A robot's welding torch has a round handle of insulating tube, 46 mm outside. It must be held on a flat shock sensor, always in the same position, and come off for repair.

Datum: handle axis; x forward from the tool's mounting plane, z up.
- Sensor top face: z −32, 62 mm wide, x 44 to 132. Four M4 threads at x 76 and 122, y ±27.
- Two 4 mm dowels at x 70 and 106, y 0, are pressed into the clamp. Below they enter the sensor, in a hole at x 70 and a slot along x at 106; above they end 3 mm inside the handle.
- The handle runs from x 16 to 172 at full diameter and must not be crushed.
- If the torch hits something, up to 30 N m acts about the handle until the sensor trips.
- Spatter falls on it.
- 1,500 a year.

The section is the same along the whole length, so a hollow extrusion in 6063-T6 brings the outline and most of the bore. A year's need is only 1,500 × 76 mm = 114 m, but an extrusion die is cheap beside milling each block from solid. Each piece is sawn, bored to 46 mm, slit, notched and drilled.

It is 62 mm wide, like the sensor, and 61 mm high. A 2 mm slit on one side lets the ring close on the handle. The four M4 screws pass through the block into the sensor, and the two on the slit side also close the ring, so clamping and mounting share one set. Notches from above lead to their heads. Beside the bore the screw holes leave 1.75 mm of wall, and the notches only 0.6 mm, at their floor.

The dowels pass through 9 mm of metal into the handle and fix its angle. Without any help from friction, 30 N m puts 30/0.023/2 = 650 N on each.

The part in build123d (millimetres):

```python
"""Torch clamp."""

from dataclasses import dataclass, replace
from math import radians, sin, tan
from build123d import *

UP, DOWN, LEFT, RIGHT, FORE, AFT = (Vector(v) for v in ((0, 0, 1), (0, 0, -1), (0, 1, 0), (0, -1, 0), (1, 0, 0), (-1, 0, 0)))
STOCK = 2  # on the machined faces of castings
LEAD_IN = 0.5
PITCH = {3: 0.5, 4: 0.7, 5: 0.8, 6: 1, 8: 1.25, 10: 1.5, 12: 1.5, 16: 2, 18: 1, 20: 1.5}  # M12, M18 and M20 are fine threads
CLEAR = {3: 3.4, 4: 4.5, 5: 5.5, 6: 6.6, 8: 9, 10: 11, 16: 18}
DOWEL = 4


def frame(origin, way, across=None):
    """The place whose z runs along way and whose x along across."""
    return Plane(origin, across or (LEFT if abs(Vector(way).X) > 0.5 else FORE), way).location


def point(place, *xyz):
    return (place * Pos(*xyz)).position


def heading(place, way):
    return point(place, *way) - place.position


def oblong(u0, u1, v0, v1, radius=0):
    return [(u0, v0, radius), (u1, v0, radius), (u1, v1, radius), (u0, v1, radius)]


def inset(corners, by, least=1):
    """The corners (u, v, radius) of an anticlockwise outline, moved inward."""
    moved = []
    for before, (u, v, radius), after in zip(corners[-1:] + corners[:-1], corners, corners[1:] + corners[:1]):
        into, out = (Vector(u, v) - Vector(before[:2])).normalized(), (Vector(after[:2]) - Vector(u, v)).normalized()
        shift = UP.cross(into + out) * (by / (1 + into.dot(out)))
        moved.append((u + shift.X, v + shift.Y, radius and max(radius - (by if into.cross(out).Z > 0 else -by), least)))
    return moved


@dataclass(frozen=True)
class Cut:
    """A machined feature. It starts at each of spots and goes depth deep; way points out of the metal.

    face: all above the spot; pocket: within corners; seat: round; bore: round, H7; fit: a bore with a lead-in; lead-in, spot face, hole, ream, tap: as named.
    """
    kind: str
    way: Vector
    spots: list
    d: float = 0
    depth: float = 0
    beyond: float = 0  # the tap drill's depth under a blind thread
    corners: list = None
    bare: bool = False  # a hole that nothing covers: its mouth is deburred with a countersink

    def moved(self, place):
        return replace(self, way=heading(place, self.way), spots=[point(place, *s) for s in self.spots])


@dataclass(frozen=True)
class Screws:
    """A set of screws: spots lie on the tapped face or on the nuts, way points to the heads, grip is the thickness that they clamp."""
    m: int
    length: float
    grip: float
    way: Vector
    spots: list
    standard: str = "ISO4762"
    moved = Cut.moved

    def above(self, height):
        return [Vector(s) + self.way * height for s in self.spots]

    def tapped(self, through=0):
        blind = self.length - self.grip + 2 * PITCH[self.m]
        return Cut("tap", self.way, self.spots, self.m, through or blind, 0 if through else 2 * PITCH[self.m])

    def clear(self):
        return Cut("hole", self.way, self.above(self.grip), CLEAR[self.m], self.grip)

    def sunk(self, d, depth):
        return Cut("seat", self.way, self.above(self.grip + depth), d, depth)

    def spot_faced(self, d):
        return replace(self.sunk(d, STOCK), kind="spot face")

    def places(self, place):
        return [place * Plane(s, z_dir=self.way).location for s in self.above(self.grip)]


CLAMP_FROM, CLAMP_TO, CLAMP_HALF, CLAMP_LOW, HANDLE = 62, 138, 31, -32, 46
CLAMP_SCREWS = Screws(4, 45, 39, UP, [(x, y, CLAMP_LOW) for x in (76, 122) for y in (-27, 27)])
HANDLE_DOWELS = [(x, 0, CLAMP_LOW) for x in (70, 106)]  # through the clamp into the handle


def plane_at(axis, level):
    """The sketch plane square to an axis: (y, z) on "x", (x, z) on "y", (x, y) on "z"."""
    return {"x": Plane.YZ.offset(level), "y": Plane.XZ.offset(-level), "z": Plane.XY.offset(level)}[axis]


def outline(corners, axis="y", level=0):
    """A sketch through corners (u, v) or (u, v, radius)."""
    bends = []
    for before, corner, after in zip(corners[-1:] + corners[:-1], corners, corners[1:] + corners[:1]):
        at, radius = Vector(corner[:2]), corner[2] if len(corner) > 2 else 0
        back, on = (Vector(before[:2]) - at).normalized(), (Vector(after[:2]) - at).normalized()
        half = radians(back.get_angle(on)) / 2
        bends.append((at + back * radius / tan(half), at + (back + on).normalized() * radius * (1 / sin(half) - 1), at + on * radius / tan(half)) if radius else (at,))
    sides = []
    for bend, following in zip(bends, bends[1:] + bends[:1]):
        sides += [Edge.make_three_point_arc(*bend)] if len(bend) > 1 else []
        sides += [Edge.make_line(bend[-1], following[0])] if (bend[-1] - following[0]).length > 1e-6 else []
    return plane_at(axis, level) * Face(Wire(sides))


def pad(axis, start, end, corners, draft=0, edge=0):
    """An extrusion along an axis from start to end, with draft, and its far edge rounded."""
    way = {"x": FORE, "y": LEFT, "z": UP}[axis] * (1 if end > start else -1)
    with BuildPart(mode=Mode.PRIVATE) as solid:
        if draft:
            loft([outline(corners, axis, start), outline(inset(corners, abs(end - start) * tan(radians(draft))), axis, end)], ruled=True)
        else:
            extrude(outline(corners, axis, start), abs(end - start), dir=way)
        if edge:
            fillet(solid.faces().sort_by(Axis((0, 0, 0), way))[-1].edges(), edge)
    return solid.part


def barrel(origin, way, section):
    """A section (radius, distance along way[, corner radius]) revolved about a line."""
    with BuildPart(mode=Mode.PRIVATE) as solid:
        revolve(outline(section), Axis.Z)
    return frame(origin, way) * solid.part


def boss(origin, way, d, long, edge=0):
    return barrel(origin, way, [(0, 0), (d / 2, 0), (d / 2, long, edge), (0, long)])


def cutters(cuts):
    """The solids that a list of machined features takes away."""
    solids = []
    for cut in cuts:
        r, core = cut.d / 2, (cut.d - PITCH.get(cut.d, 0)) / 2
        if cut.kind == "face":
            solids.append(Solid.make_cylinder(900, 40, Plane(cut.spots[0], z_dir=cut.way)))
        elif cut.kind == "pocket":
            k = [abs(round(v)) for v in cut.way].index(1)
            top = tuple(cut.spots[0])[k]
            solids.append(pad("xyz"[k], top, top - tuple(cut.way)[k] * cut.depth, cut.corners))
        else:
            mouth = [(r + LEAD_IN, 0), (r, -LEAD_IN)] if cut.kind in ("fit", "lead-in") else [(r, 0)]
            floor = [(core, -cut.depth), (core, -cut.depth - cut.beyond)] if cut.beyond else []
            tool = barrel((0, 0, 0), UP, [(0, 0), *mouth, (r, -cut.depth), *floor, (0, -cut.depth - cut.beyond)])
            solids += [Plane(spot, z_dir=cut.way).location * tool for spot in cut.spots]
    return solids


TORCH_CLAMP = [(-CLAMP_HALF, CLAMP_LOW, 1), (CLAMP_HALF, CLAMP_LOW, 1), (CLAMP_HALF, 29, 22), (-CLAMP_HALF, 29, 22)]
CLAMP_SLIT = oblong(0, CLAMP_HALF + 1, -9, -7)
CLAMP_NOTCHES = [Cut("pocket", UP, [(0, 0, z)], depth=22, corners=oblong(x - 4.5, x + 4.5, *sorted((y * 5 / 6, y * 3 / 2)), 4.25)) for x, y, z in CLAMP_SCREWS.above(CLAMP_SCREWS.grip + 22)]
TORCH_CLAMP_CUTS = [CLAMP_SCREWS.clear(), Cut("ream", DOWN, HANDLE_DOWELS, DOWEL, 10)]


def torch_clamp_body():
    return pad("x", CLAMP_FROM, CLAMP_TO, TORCH_CLAMP)


with BuildPart() as clamp:
    add(torch_clamp_body())
    add(boss((0, 0, 0), FORE, HANDLE, CLAMP_TO), mode=Mode.SUBTRACT)
    extrude(outline(CLAMP_SLIT, "x"), CLAMP_TO, dir=FORE, mode=Mode.SUBTRACT)
    add(cutters(CLAMP_NOTCHES + TORCH_CLAMP_CUTS), mode=Mode.SUBTRACT)

result = clamp.part
```
